This part is the fingertip of a parallel gripper: two links hold it upright and a rubber pad is screwed to it. 2,400 a year.

Datum: the inner link's pin; x outward, y toward the wrist, mm. The outer link's pin is at (13.5, 23.4). Both pins are 5 mm and turn in the links' forks, which leave 14.1 mm between bush flanges, so they must be fixed in your part. From the pins the links run toward the wrist, leaning inward by 0.4° to 74°. The inner link is 6 mm thick and its fork's floor is 12 mm from the pin; the outer's is 7.2 mm.

The pad's steel core lies against your face at x −5.5, below y −9.5, with M2.5 threads at y −19 and −31. The pad's rubber wraps a tongue 14 mm wide with a round end about the lower thread. Grip is 120 N at y −25; a cradled part can add 98 N sideways. IP54 surroundings.

The shape is a blade with an arm up to the second pin, so one outline milled in 7075 gives nearly everything, and both pin holes come from the same set-up. It is 14 mm wide, which leaves 0.1 mm in the forks.

The blade is 7.5 mm thick. The grip bends its top with 120 × 14 = 1,680 N mm, only 13 MPa there even with the 2.5 mm cross hole. Sideways load gives less.

The upper inner edge slopes from (−5.5, 1.8) to (4, 11.5), so the shut inner link's fork clears it. At least 2.7 mm of wall remains round the inner pin.

The outer pin is pressed in. The inner one slides in and is held by an M2.5 set screw from the inner face. Two countersunk holes from the back take the pad's screws, and the blade's end is rounded to 7 mm radius to suit the pad.

The part in OpenSCAD (millimetres):

```openscad
// Carrier. The origin is the inner link's pin; x points outward, y toward the wrist.

$fn = 96;
eps = 0.01;

LEAD_IN = 0.3;
PRESS = -0.02;
SLIP = 0.02;

SHORT_X = 27 * cos(60);
SHORT_Z = 27 * sin(60);
OUTER_EYE = 5;
PIN_D = 5;
CARRIER_W = 14;
BLADE_IN = -5.5;
BLADE_OUT = 2;
BLADE_TOP = -10;
BLADE_Y = [-19, -31];
SCREW_D = 2.9;
SCREW_SINK = 5.8;
CROSS_D = 2.5;
SET_TAP_D = 2.5;
SET_TAP_DEPTH = 4.2;
INSIDE_R = 3.2;

tip = BLADE_Y[1] - CARRIER_W / 2;

// A hole down from the origin, with a 45 degree mouth of diameter sink.
module drill(d, depth, sink = 0) {
    translate([0, 0, -depth - eps])
        cylinder(d = d, h = depth + 2 * eps);
    if (sink > 0) {
        h = sink / 2 - d / 4;
        translate([0, 0, -h])
            cylinder(r1 = d / 4, r2 = sink / 2 + eps, h = h + eps);
    }
}

module outline() {
    // Rounds the sharp inside corners.
    offset(r = -INSIDE_R) offset(delta = INSIDE_R) {
        polygon([
            [BLADE_IN, tip], [BLADE_OUT, tip], [BLADE_OUT, BLADE_TOP],
            [16, 22], [10, SHORT_Z], [4, 11.5], [BLADE_IN, 1.8]
        ]);
        translate([SHORT_X, SHORT_Z])
            circle(OUTER_EYE);
    }
}

// What the round end of the blade leaves over.
module tip_waste() {
    rotate([90, 0, 90])
        linear_extrude(2 * CARRIER_W, center = true)
            difference() {
                translate([tip - 1, -CARRIER_W])
                    square([BLADE_Y[1] - tip + 1, 2 * CARRIER_W]);
                translate([BLADE_Y[1], 0])
                    circle(CARRIER_W / 2);
            }
}

module carrier() {
    difference() {
        linear_extrude(CARRIER_W, center = true)
            outline();

        tip_waste();

        // Pins: a slip fit at the inner link, a press fit in the eye.
        translate([0, 0, CARRIER_W / 2])
            drill(PIN_D + SLIP, CARRIER_W, PIN_D + SLIP + 2 * LEAD_IN);
        translate([SHORT_X, SHORT_Z, CARRIER_W / 2])
            drill(PIN_D + PRESS, CARRIER_W, PIN_D + PRESS + 2 * LEAD_IN);

        // Countersunk screws through the blade.
        for (y = BLADE_Y)
            translate([BLADE_OUT, y, 0])
                rotate([0, 90, 0])
                    drill(SCREW_D, BLADE_OUT - BLADE_IN, SCREW_SINK);

        // Cross hole.
        translate([(BLADE_IN + BLADE_OUT) / 2, BLADE_TOP - 1, CARRIER_W / 2])
            drill(CROSS_D, CARRIER_W);

        // Set screw, into the inner pin's bore.
        translate([BLADE_IN, 0, 0])
            rotate([0, -90, 0])
                drill(SET_TAP_D, SET_TAP_DEPTH);
    }
}

carrier();
```
